- Eight a year, for one submersible: the rim of a frame, to which its plastic fairing is screwed.
- Datum: hull axis; y outboard, z up, x = 0 in the frame's plane.
- The fairing's inner face is flat at y = 1,000 up to z = 500, turns over a radius of 254, and runs inboard at z = 754. Below z = -345 it curves, radius 594, to lean 12° inward. It ends at z = -620.
- Two panels meet at x = 0 with a 4 mm gap. Their M6 screws stand at x = ±25: on deck at y = 420 and 680, on the side at z = 360, 230, 160, 0, -250, -545 and -595.
- Behind it is an 8 mm steel web, from y = 340 on deck down to z = -520.
- Loads: waves, people on deck, and rail bosses welded on over the web. Sea water.

The screws need a steel face that follows the fairing and joins the web by welding. A strip of S355 does both: it is cut flat, rolled to the section, then drilled and tapped.

It is 100 wide, which puts 25 of metal outside each screw row and covers the seam between the panels. At 6 thick it gives an M6 screw one diameter of thread, so no nuts are needed behind the fairing, where nobody can reach.

The strip lies 0.1 inside the panels. It starts at y = 340 with the web, goes over the shoulder and down the side, and runs on 92 past the web's lower end, to z = -612, because the two hem screws lie there. In all it has 18 threads.

The model, in build123d:

```python
"""Frame flange. The origin is the brief's datum, but X points outboard, Y up and Z along the boat: the brief's y, z and x."""

import math
from build123d import *

X, Y, Z = Vector(1, 0, 0), Vector(0, 1, 0), Vector(0, 0, 1)


def sin(degrees):
    return math.sin(math.radians(degrees))


def cos(degrees):
    return math.cos(math.radians(degrees))


def tan(degrees):
    return math.tan(math.radians(degrees))


def polar(radius, angle):
    return radius * cos(angle), radius * sin(angle)


def at(origin=(0, 0, 0), z=Z, x=None):
    """The place at origin whose Z points along z, and whose X points toward x."""
    z = Vector(z).normalized()
    x = Vector(x) if x is not None else (X if abs(z.X) < 0.9 else Y)
    return Location(Plane(Vector(origin), (x - z * x.dot(z)).normalized(), z))


BEAM_HALF = 1006
DECK = 760
SHOULDER_R = 260
TUMBLE_Z = -345
TUMBLE_R = 600
TUMBLE = 12
SEAM_Z = 195
HEM_Z = -620
PANEL_T = 6
FLANGE_W = 100
FLANGE_T = 6
FRAME_IN = 340
FLANGE_INSET = PANEL_T + 0.1
SCREW_ROW = 25
DECK_SCREWS, SIDE_SCREWS, HEM_SCREWS = (420, 680), (360, SEAM_Z + 35, SEAM_Z - 35, 0, -250), (-545, -595)


def outline(*corners, mode=Mode.ADD):
    """A polygon in the sketch at hand; a corner's third number is its radius."""
    face = Face(Wire.make_polygon([corner[:2] for corner in corners]))
    for x, y, *radius in corners:
        if radius:
            face = face.fillet_2d(radius[0], [face.vertices().sort_by_distance((x, y, 0))[0]])
    add(face, mode=mode)


def slab(thickness):
    """The sketch as a plate, half of it on each side of its plane."""
    extrude(amount=thickness / 2, both=True)


def drill(diameter, points, way, depth):
    """Plain holes that start at the points."""
    add([Solid.make_cylinder(diameter / 2, depth, Plane(at(point, way))) for point in points], mode=Mode.SUBTRACT)


def sheet_section(path, wall):
    """The corners of bent sheet that lies to the left of a path; a corner's third number is the bend's inside radius."""
    points = [Vector(*corner[:2]) for corner in path]
    lefts = [Z.cross(b - a).normalized() for a, b in zip(points, points[1:])]
    near, far = [], []
    for corner, point, a, b in zip(path, points, lefts[:1] + lefts, lefts + lefts[-1:]):
        other = point + (a + b) * (wall / (1 + a.dot(b)))
        turns_left = a.cross(b).Z > 0
        near.append((point.X, point.Y, *(r + wall * turns_left for r in corner[2:])))
        far.append((other.X, other.Y, *(r + wall * (not turns_left) for r in corner[2:])))
    return near + far[::-1]


def tumble_y(z, inset=0):
    """Half the fairing's width at z on its inward-leaning lower flat."""
    return BEAM_HALF - inset + (z - TUMBLE_Z + (TUMBLE_R - inset) * tan(TUMBLE / 2)) * tan(TUMBLE)


def side_path(inset, wall, low, inboard):
    """The fairing's section, `inset` inside it, from the height low up and over the shoulder."""
    return [(tumble_y(low, inset), low), (BEAM_HALF - inset, TUMBLE_Z - (TUMBLE_R - inset) * tan(TUMBLE / 2), TUMBLE_R - inset - wall), (BEAM_HALF - inset, DECK - inset, SHOULDER_R - inset - wall), (inboard, DECK - inset)]


FLANGE_PATH = side_path(FLANGE_INSET, FLANGE_T, HEM_Z + 8, FRAME_IN)
SCREW_LINE = [(y, DECK, 90) for y in DECK_SCREWS] + [(BEAM_HALF, z, 0) for z in SIDE_SCREWS] + [(tumble_y(z), z, -TUMBLE) for z in HEM_SCREWS]


def screw_holes(diameter, stations, place):
    """Holes for the panel screws at each station; place(x, y, z) turns the boat's directions into the piece's."""
    for y, z, angle in SCREW_LINE:
        u, v = polar(1, angle)
        drill(diameter, [place(x, y + 2 * u, z + 2 * v) for x in stations], place(0, -u, -v), 20)


def in_section(x, y, z):
    return Vector(y, z, x)


with BuildPart() as part:
    with BuildSketch():
        outline(*sheet_section(FLANGE_PATH, FLANGE_T))
    slab(FLANGE_W)
    screw_holes(6, [-SCREW_ROW, SCREW_ROW], in_section)

result = part.part
```
